Covers the steel tail of the upper handle on a pair of hand shears, and gives a gloved hand something safe to squeeze.

Sizes are from the handle's pivot: x to the rear, y away from the other handle.

- The tail is an open channel ending at x = 150. It is 16 mm wide at x = 63 and 14.3 mm at its end, with its back at y = 24.4 falling to 23.6.
- Its open edges lie at y = 9.9 at x = 63, 12.6 at x = 85, 14.6 at x = 105 and 15.6 at the end. Each has a barb 0.6 mm high from x = 138 to 142, steep toward the pivot.
- With the handles shut, the room below y = 0 belongs to the other handle's grip.
- The hand squeezes with up to 400 N around x = 120 and must not slide forward onto the jaws.
- A soft layer will be bonded over the rear outer side.
- The tool hangs from a 3 mm cord at this grip.
- Outdoor use; 100,000 a year.

The grip has to push on, stay on and feel full in the hand. I mould it in polypropylene, which is cheap, stands rain and bonds to a soft TPE second shot.

The socket follows the tail but is 0.1 mm tighter on each side. It narrows toward the rear, so a long side core can leave it. One slot at x = 138, cored from the side, catches both barbs. The body is 21.4 mm thick, which leaves walls of about 3 mm beside the steel.

At the front a horn rises to y = 45.8, about 19 mm above the grip, and stops the hand sliding forward. It is cored from one side to avoid a thick lump of plastic. From about x = 104 to the rear the outer side is set back 1.8 mm for the soft layer.

A loop 3.8 mm thick hangs from the inner side near the rear and passes the 3 mm cord. It reaches down to y = 6.5, clear of the other grip.

The model, in CadQuery:

```python
"""Thumb grip."""

from math import radians, sin, tan
import cadquery as cq

EDGE_ANGLE = 16
STOP_TO = 29
STOP_Y = 0.1
MOUTH_X, TAIL_X, SOCKET_X = 63, 150, 166  # tail and socket
RIM_Y = -16
CHANNEL_ROWS = [  # x, back, half width, corner radius
    (56, 24.7, 7.6, 6.8), (MOUTH_X, 24.4, 8, 7.2), (SOCKET_X, 23.4, 7, 6.2)]
TAIL_EDGE = [(85, 12.6), (105, 14.6), (TAIL_X, 15.6)]
BARB_X = 138
BARB_L = 4
GRIP_ROWS = [  # inner side x, y; outer side x, y; half thickness
    (67.5, 7.6, 62, 26.7, 10.7), (81, 8.7, 78, 27.2, 10.7), (96, 11.2, 95, 29.2, 10.7), (111, 12.3, 111, 30.5, 10.7),
    (126, 12.1, 127, 30, 10.7), (141, 11.7, 143, 28.4, 10.7), (156, 13.2, 160, 29, 10.7), (171, 16.4, 177, 29.7, 10.5)]
COLLAR_ROWS = [(66.5, 7.1, 60.3, 27.3, 11.1), (68, 6.5, 61.8, 28, 11.7), (70.2, 8.3, 64.2, 26.2, 10.2)]
END_CENTRE, END_R, END_ROUND = (28.5, 68), 150, 1.2  # the domed, slanted end
GRIP_FIT, PAD_T = 0.1, 1.8  # the socket's interference, a side; the pad's thickness
THUMB_HORN = [  # y, front, back, half thickness, how far the section wraps round the grip
    (18, 65.5, 100, 9.3, 0), (26, 65, 90, 9.9, 5), (31, 66, 81.5, 9.4, 4.5), (36.5, 67.2, 77.6, 8.2, 3),
    (41.5, 68.3, 75.6, 6, 1), (44.6, 69.5, 74.4, 3.6, 0), (45.8, 70.8, 73.2, 1.4, 0)]
CORE_Y, CORE_FLOOR, CORE_SLOPE = 26.8, 5.5, 12  # the horn is cored from the side, -z
THUMB_CORE = [(69, CORE_Y, 1), (80.5, CORE_Y, 1), (74, 35.5, 10), (72.7, 42, 0.8), (70.8, 42, 0.8)]
WINDOW_PLAY, WINDOW_H, WINDOW_Z = 0.4, 1.4, 7.7  # takes the barbs, cored from the same side
THUMB_PAD_X = 104
PAD_Y = 19.3
LUG = [(146, 14, 0), (150.5, 6.5, 5), (167.5, 7.5, 4.5), (167.5, 17.5, 0)]  # hanging loop
LUG_HOLE = [(150.5, 14, 0), (153.5, 9.6, 2), (164.3, 10.3, 2), (164.3, 17.5, 0)]
LUG_T, LUG_ROUND = 3.8, 1.2


def outline(work, corners):
    """A closed line through corners (x, y, radius), drawn on a workplane."""
    points = [cq.Vector(x, y, 0) for x, y, _ in corners]
    for i, (_, _, radius) in enumerate(corners):
        corner = points[i]
        back = (points[i - 1] - corner).normalized()
        ahead = (points[(i + 1) % len(points)] - corner).normalized()
        half = back.getAngle(ahead) / 2
        start = corner + back * (radius / tan(half))
        work = work.lineTo(start.x, start.y) if i else work.moveTo(start.x, start.y)
        if radius:
            middle = corner + (back + ahead).normalized() * (radius / sin(half) - radius)
            end = corner + ahead * (radius / tan(half))
            work = work.threePointArc((middle.x, middle.y), (end.x, end.y))
    return work.close()


def inner_edge(x):
    """The y of a handle's inner edge behind the stop."""
    return STOP_Y + (x - STOP_TO) * tan(radians(EDGE_ANGLE))


def tail_edge(x):
    """The y of that edge near the tail's end."""
    (x0, y0), (x1, y1) = TAIL_EDGE[1:]
    return y0 + (y1 - y0) * (x - x0) / (x1 - x0)


def u_section(x, back, half, radius):
    corners = [(RIM_Y, -half, 0), (back, -half, radius), (back, half, radius), (RIM_Y, half, 0)]
    return outline(cq.Workplane("YZ", origin=(x, 0, 0)), corners).val()


def channel(inset):
    """The room within a handle's outer skin, less inset."""
    sections = [u_section(x, back - inset, half - inset, radius - inset) for x, back, half, radius in CHANNEL_ROWS]
    return cq.Workplane(obj=cq.Solid.makeLoft(sections, True))


def d_section(x0, y0, x1, y1, half):
    """A grip's section: flat on the inner side (x0, y0), round on the outer (x1, y1)."""
    edges = []
    for side in (half, -half):
        p = [cq.Vector(x0 + u * (x1 - x0), y0 + u * (y1 - y0), v * side)
             for u, v in ((0, 0), (0.015, 0.76), (0.02, 1), (0.16, 1), (0.72, 1), (0.985, 0.66), (1, 0))]
        edges += [cq.Edge.makeLine(p[0], p[1]), cq.Edge.makeBezier(p[1:4]), cq.Edge.makeBezier(p[3:])]
    return cq.Wire.assembleEdges(edges)


def horn_section(y, front, back, half, wrap):
    arch = [(front, y, 0), (front + 0.2, y, 1), (front + 0.7, y - 1.6 * wrap, 1.1),
            (back - (back - front) / 4, y - 1.6 * wrap, 1.1), (back - 0.2, y, 1), (back, y, 0)]
    return cq.Wire.assembleEdges(
        [cq.Edge.makeBezier([cq.Vector(u, v, w * side) for u, v, w in arch]) for side in (half, -half)])


def grip_body(inset):
    sections = [d_section(x0, y0 + inset, x1, y1 - inset, half - inset) for x0, y0, x1, y1, half in GRIP_ROWS]
    dome = cq.Workplane("XY").sphere(END_R - inset).rotate((0, 0, 0), (0, 0, 1), 90).translate((*END_CENTRE, 0))
    body = cq.Workplane(obj=cq.Solid.makeLoft(sections)).intersect(dome)
    if not inset:
        body = body.faces("%SPHERE").edges().fillet(END_ROUND)
    return body


def pad_room(start):
    corners = [(start - 2, 36, 0), (start + 3, PAD_Y + 2, 12), (start + 26, PAD_Y, 80),
               (163, PAD_Y + 0.4, 10), (180, 12, 0), (180, 36, 0)]
    return outline(cq.Workplane("XY"), corners).extrude(13, both=True).cut(grip_body(PAD_T))


def socket():
    return (
        cq.Workplane("XY")
        .polyline([(50, inner_edge(50)), (MOUTH_X, inner_edge(MOUTH_X)), *TAIL_EDGE,
                   (SOCKET_X, 18), (SOCKET_X, 30), (50, 30)])
        .close()
        .extrude(12, both=True)
        .intersect(channel(GRIP_FIT))
    )


def hanging_lug():
    return (
        outline(cq.Workplane("XY"), [*LUG, *LUG_HOLE[::-1]])
        .extrude(LUG_T / 2, both=True)
        .faces("|Z").edges().filter(lambda e: e.Center().y < 13)
        .fillet(LUG_ROUND)
    )


def grip_skin(horn):
    """Grip and pad as one solid."""
    collar = cq.Workplane(obj=cq.Solid.makeLoft([d_section(*row) for row in COLLAR_ROWS]))
    return (
        cq.Workplane(obj=cq.Solid.makeLoft([horn_section(*row) for row in horn]))
        .union(grip_body(0))
        .union(collar)
        .union(hanging_lug())
    )


def horn_pocket(corners):
    """The pocket in the horn, open toward -z, with a sloping floor."""
    below_floor = (
        cq.Workplane(cq.Plane(origin=(0, CORE_Y, CORE_FLOOR), xDir=(1, 0, 0),
                              normal=(0, -tan(radians(CORE_SLOPE)), -1)))
        .rect(200, 100)
        .extrude(40)
    )
    return (
        outline(cq.Workplane("XY", origin=(0, 0, CORE_FLOOR + 1)), corners)
        .extrude(-20, taper=-0.75)
        .intersect(below_floor)
    )


def barb_window():
    """The barbs' window, open toward -z."""
    front, back, y = BARB_X - WINDOW_PLAY, BARB_X + BARB_L + WINDOW_PLAY, tail_edge(BARB_X)
    slot = [(front, y + 1, 0), (front, y - WINDOW_H, 0.4), (back, y - WINDOW_H, 0.4), (back, y + 1, 0)]
    below_tail = (
        cq.Workplane(cq.Plane(origin=(BARB_X, y, 0), xDir=(0, 0, 1), normal=(tail_edge(BARB_X + 1) - y, -1, 0)))
        .rect(60, 60)
        .extrude(10)
    )
    return (
        outline(cq.Workplane("XY", origin=(0, 0, WINDOW_Z)), slot)
        .extrude(-20, taper=-0.75)
        .intersect(below_tail)
    )


result = (
    grip_skin(THUMB_HORN)
    .cut(pad_room(THUMB_PAD_X))
    .cut(socket())
    .cut(horn_pocket(THUMB_CORE))
    .cut(barb_window())
)
```
